Horizontal deck in the welded steel frame of a sachet sealer. It carries the camshaft's gearbox and the pivots of two jaw arms. Origin: camshaft axis, deck top; x forward, sizes in mm.

- Front plate of the frame: its back face is at x 155.8, and it is 226 wide.
- Two legs, 25 square, centred at x -44.5, y ±100.5. They run on upward past this deck.
- Gearbox, hung below: spigot 60, four M6 threads on a 75 circle at 45 degrees. It reacts 45 N m about the camshaft.
- Pivot posts on top, at x 100, y ±64: M10 bolts from below, feet 28 across.
- Each post is pushed outward by 390 N from the jaw, 40 above the deck, and 507 N from the cam, 68 above it.
- Sensor bracket on top: two M4 screws at x -46, y ±7, reachable from above only.
- Dry cabinet. 300 a year.

Plate 6 mm thick, in S235 because it is welded to the front plate and legs, then zinc plated with the whole frame. The laser cuts the outline and larger holes; the two M4 holes are tapped in a jig.

The jaw arms load it most. Each post brings 390 N x 40 mm + 507 N x 68 mm = 50 N m into the deck, and the two bend it between them. Beside the gearbox hole some 150 mm of width is left, or 150 x 6² / 6 = 900 mm³, so the stress averages 56 MPa.

The rear corners are notched 25 x 25, so each leg passes in one length and is welded along two sides of its notch. A 60.1 hole centres the gearbox on its spigot. Besides its weight, the screws then resist turning: 45 N m / (4 x 0.0375 m) = 300 N each.

The sensor screws get threads in the plate itself, since the gearbox below leaves no access for nuts.

The part in OpenSCAD (millimetres):

```openscad
// Lower deck.

$fn = 96;

SIDES = [-1, 1];  // signs of y
CLEAR_M6 = 6.6;
SKIN = 1.2;
FACE_T = 8;
PLATE_T = 6;
FRAME_W = 226;
DECK_END = -222;
PLATE_BACK = -SKIN - FACE_T;
LEG = 25;
LEG_X = DECK_END + LEG / 2;
LEG_Y = (FRAME_W - LEG) / 2;
PIVOT_X = -65;
PIVOT_Y = 64;
CAM_X = -165;
TAIL = PIVOT_X - CAM_X;
SENSOR_FOOT_X = -211;
SENSOR_PITCH = 14;
B14_CIRCLE = 75;  // IEC 63 B14 flange, and the side face of the worm box
eps = 0.01;

module deck() {
    difference() {
        translate([DECK_END - CAM_X, -FRAME_W / 2])
            square([PLATE_BACK - DECK_END, FRAME_W]);
        for (s = SIDES)
            translate([TAIL, s * PIVOT_Y])
                circle(d = 10.2);
    }
}

translate([0, 0, -PLATE_T])
    linear_extrude(PLATE_T)
        difference() {
            deck();
            // corner notches for the legs
            for (s = SIDES)
                translate([LEG_X - CAM_X - eps / 2, s * (LEG_Y + eps / 2)])
                    square(LEG + eps, center = true);
            circle(d = 60.1);  // spigot of the worm box 040
            for (a = [45 : 90 : 315])
                rotate(a)
                    translate([B14_CIRCLE / 2, 0])
                        circle(d = CLEAR_M6);
            for (s = SIDES)
                translate([SENSOR_FOOT_X - CAM_X, s * SENSOR_PITCH / 2])
                    circle(d = 4);
        }
```
